First gear of an electric vehicle's wheel drive, carried directly on the motor's shaft. Positions run from the shaft's shoulder toward its free end.

- Shaft: 18.96 mm thick, 40 mm long, with a 6 x 6 x 32 mm key seated 3.5 mm deep and an M6 thread in its end. The gear is bonded on, to take up the play of shaft and key. A washer 28 mm across is screwed on there, and must clamp the gear against the shoulder.
- Mating wheel: module 2, 64 straight teeth, 20° pressure angle, 20 mm wide, from 6 to 26 mm. Its axis is 85 mm away.
- Torque: 20 N m continuous, 50 N m peak, in both directions, at up to 2,880 rpm.
- The motor is fitted with the gear on it, through a 60 mm opening.
- Runs in gear oil. Eight are needed a year.

The centre distance settles the teeth: 2 x 85 / 2 - 64 = 21 at module 2. The tip diameter is 46 mm and passes the opening.

At peak the teeth carry 50 N m / 21 mm = 2.4 kN. Over 20 mm of width that is about 180 MPa at the root. Strength is ample, but the flanks need to be hard for wear, so I use 16MnCr5, hobbed and case hardened. The bore is ground to 19 mm afterwards, because hardening distorts it; this leaves 0.04 mm on the diameter for the bond.

The gear is 41 mm long, 1 mm more than the shaft, so the washer clamps the gear and not the shaft's end. The full length also supports the whole key. The key bears 5,260 N on 26 x 2.5 mm, or 81 MPa. The broached keyway leaves nearly 6 mm of steel under the tooth roots. Chamfers of 0.5 mm open both ends of the bore.

The model, in build123d:

```python
"""Motor pinion."""

from math import acos, cos, degrees, pi, radians, sin, tan
from build123d import *

SIDES = (-1, 1)
FAST_MODULE, MOTOR_TEETH, LAY_WHEEL_TEETH = 2, 21, 64
SLOW_MODULE = 2.5
OUTPUT_TEETH = 50
BACKLASH = 0.15
SLOW_W = 25
FAST_W = 20
MOTOR_SHAFT = 19
MOTOR_SHAFT_L = 40
PINION_W = MOTOR_SHAFT_L + 1
KEYS = {"motor": (6, 6, 32, 3.5), "layshaft": (8, 7, 18, 4)}  # DIN 6885 A: width, height, length, seat
SPLINE_MODULE, SPLINE_TEETH, SPLINE_ANGLE, SPLINE_PLAY = 0.8, 34, 25, 0.04  # for gears with a splined bore; this one has a keyway instead
SPLINE_BORE = 25.8
UP = (Align.CENTER, Align.CENTER, Align.MIN)
CUT = Mode.SUBTRACT


def polar(r, angle):
    return r * cos(radians(angle)), r * sin(radians(angle))


def circle_of(d, count, start=0):
    return [polar(d / 2, start + 360 * k / count) for k in range(count)]


def block(x, y, z, r=0, mode=Mode.ADD):
    """A block between these limits, its upright edges rounded by r."""
    with BuildSketch(Plane.XY.offset(z[0])) as plan:
        with Locations((sum(x) / 2, sum(y) / 2)):
            RectangleRounded(x[1] - x[0], y[1] - y[0], r) if r else Rectangle(x[1] - x[0], y[1] - y[0])
    extrude(plan.sketch, z[1] - z[0], mode=mode)


def boss(d, start, end, points=((0, 0),), plane=Plane.XY, mode=Mode.ADD):
    """Cylinders on the plane's points, between two heights along its normal."""
    with Locations([plane.location * Pos(x, y, min(start, end)) for x, y in points]):
        Cylinder(d / 2, abs(end - start), align=UP, mode=mode)


def bore(d, start, end, points=((0, 0),), plane=Plane.XY):
    boss(d, start, end, points, plane, CUT)


def turned(*profile, mode=Mode.ADD):
    """Revolves a profile of (radius, z) about z."""
    with BuildSketch(Plane.XZ) as half:
        outline(profile)
    revolve(half.sketch, Axis.Z, mode=mode)


def outline(points, r=0, mode=Mode.ADD):
    """A polygon in the sketch, with its corners rounded by r."""
    area = sum(a[0] * b[1] - a[1] * b[0] for a, b in zip(points, [*points[1:], points[0]]))
    with BuildSketch() as shape:
        Polygon(*(points if area > 0 else points[::-1]), align=None)
        if r:
            fillet(shape.vertices(), r)
    add(shape.sketch, mode=mode)


def gear_section(module, teeth, z, angle=20, backlash=BACKLASH, addendum=1):
    """Involute teeth of this pressure angle, the first one on +x."""
    pitch_r = module * teeth / 2
    base_r, tip_r, root_r = pitch_r * cos(radians(angle)), pitch_r + addendum * module, pitch_r - 1.25 * module

    def half_angle(r):
        roll = acos(min(base_r / r, 1))
        return degrees((pi * module / 2 - backlash) / (2 * pitch_r) + tan(radians(angle)) - radians(angle) - tan(roll) + roll)

    start_r = max(base_r, root_r)
    radii = (start_r, start_r + 0.4 * (tip_r - start_r), tip_r)
    gap = 180 / teeth - half_angle(start_r)
    with BuildLine() as tooth:
        for s in SIDES:
            ThreePointArc(*(polar(r, s * half_angle(r)) for r in radii))
            if start_r > root_r:
                Line(*(polar(r, s * half_angle(start_r)) for r in (root_r, start_r)))
        ThreePointArc(*(polar(tip_r, s * half_angle(tip_r)) for s in (-1, 0, 1)))
        ThreePointArc(*(polar(root_r, 180 / teeth + s * gap) for s in (-1, 0, 1)))
    with BuildSketch(Plane.XY.offset(z)) as section:
        make_face([edge.rotate(Axis.Z, 360 * k / teeth) for k in range(teeth) for edge in tooth.edges()])
    return section.sketch


def keyway(shaft_d, key, start, end):
    """The slot through a hub, on +x."""
    width, height, _, seat = KEYS[key]
    block((0, shaft_d / 2 + height - seat + 0.3), (-width / 2, width / 2), (start, end), mode=CUT)


LAY_SEAT = 25
GEARS = {"motor": (FAST_MODULE, MOTOR_TEETH, PINION_W, MOTOR_SHAFT), "layshaft": (FAST_MODULE, LAY_WHEEL_TEETH, FAST_W, LAY_SEAT),
         "output": (SLOW_MODULE, OUTPUT_TEETH, SLOW_W, SPLINE_BORE)}  # module, teeth, width, bore


def splined_bore():
    return gear_section(SPLINE_MODULE, SPLINE_TEETH, 0, SPLINE_ANGLE, -SPLINE_PLAY, 1.2)


shaft = "motor"
lightened = 0

module, teeth, width, seat = GEARS[shaft]
with BuildPart() as wheel:
    extrude(gear_section(module, teeth, 0), width, dir=(0, 0, 1))
    turned((0, 0), (seat / 2 + 0.5, 0), (seat / 2, 0.5), (seat / 2, width - 0.5), (seat / 2 + 0.5, width), (0, width), mode=CUT)
    if shaft in KEYS:
        keyway(seat, shaft, 0, width)
    else:
        extrude(splined_bore(), width, dir=(0, 0, 1), mode=CUT)
    if lightened:
        bore(22, 0, width, circle_of(76, lightened, 30))

result = wheel.part
```
